Four of these hold the top cover of a delivery robot above its steel ring.

- Datum: the ring's upper face. The cover's inner face is parallel to it, 93 mm above.
- Ring: 3 mm thick, with a 6.6 mm hole for an M6 × 16 screw from below.
- Cover: 3 mm plastic, with a 7 mm hole for an M6 × 16 screw from above.
- The cover comes off for service, so the upper thread is used repeatedly.
- Load on each post: a quarter of a 70 N sideways push at the top, and up to 400 N downward when someone leans on the cover.
- Room: a notch in the bin's flange, 18 mm across.
- Dry, indoors; out of sight.
- 4,000 a year.

A plain round post with a thread in each end meets every point here. It can't be fitted the wrong way round.

- **Process:** sawn from drawn bar, then faced and tapped on the lathe. The bar's skin stays as it is, so only the ends are worked.
- **Material:** 6061-T6 aluminium. It cuts quickly and doesn't rust.
- **Diameter:** 16 mm, which passes the 18 mm notch. It leaves 5 mm of wall round an M6 thread and a broad face that keeps the post upright. A 10 mm bar would leave 2 mm of wall.
- **Length:** 93 mm, the distance between the faces.
- **Threads:** 15.5 mm deep. The screws enter by 13 mm, over two diameters, which suits a thread in aluminium that is used again.
- **Strength:** 17.5 N at 93 mm bends it with 1.6 N m, about 4 MPa. The 400 N adds about 2 MPa.
- **Ends:** a 0.6 mm chamfer removes the burr.

CAD program (build123d, mm):

```python
"""Cover post."""

import math
from build123d import *

WALL = 3
PITCH = {3: 0.5, 4: 0.7, 5: 0.8, 6: 1, 8: 1, 10: 1}
TAP_DEPTH, DRILL_DEPTH, LEAD_IN = 15.5, 17.5, 0.6  # depth of the M6 threads, depth of their drilled holes, chamfer at the ends
PILLAR_D = 16
THROAT_H = 90
Z = Vector(0, 0, 1)
UP = (Align.CENTER, Align.CENTER, Align.MIN)


def tan(degrees):
    return math.tan(math.radians(degrees))


def at(x, y, z, way=Z):
    return Plane((x, y, z), z_dir=way).location


def turned(*profile):
    """A piece revolved about z from (radius, height) points."""
    with BuildPart() as solid:
        with BuildSketch(Plane.XZ):
            Polygon(*profile, align=None)
        revolve(axis=Axis.Z)
    return solid.part


def tapped_hole(size, thread, depth):
    """A blind tapped hole from z = 0 downward, with the drill's point."""
    core = (size - PITCH[size]) / 2
    return turned((0, 0), (0, -depth - core * tan(31)), (core, -depth), (core, -thread), (size / 2, -thread), (size / 2, 0))


diameter = PILLAR_D
length = THROAT_H + WALL

with BuildPart() as rod:
    Cylinder(diameter / 2, length, align=UP)
    chamfer(rod.edges().filter_by(GeomType.CIRCLE), LEAD_IN)
    with Locations(at(0, 0, length), at(0, 0, 0, -Z)):
        add(tapped_hole(6, TAP_DEPTH, DRILL_DEPTH), mode=Mode.SUBTRACT)

result = rod.part
```
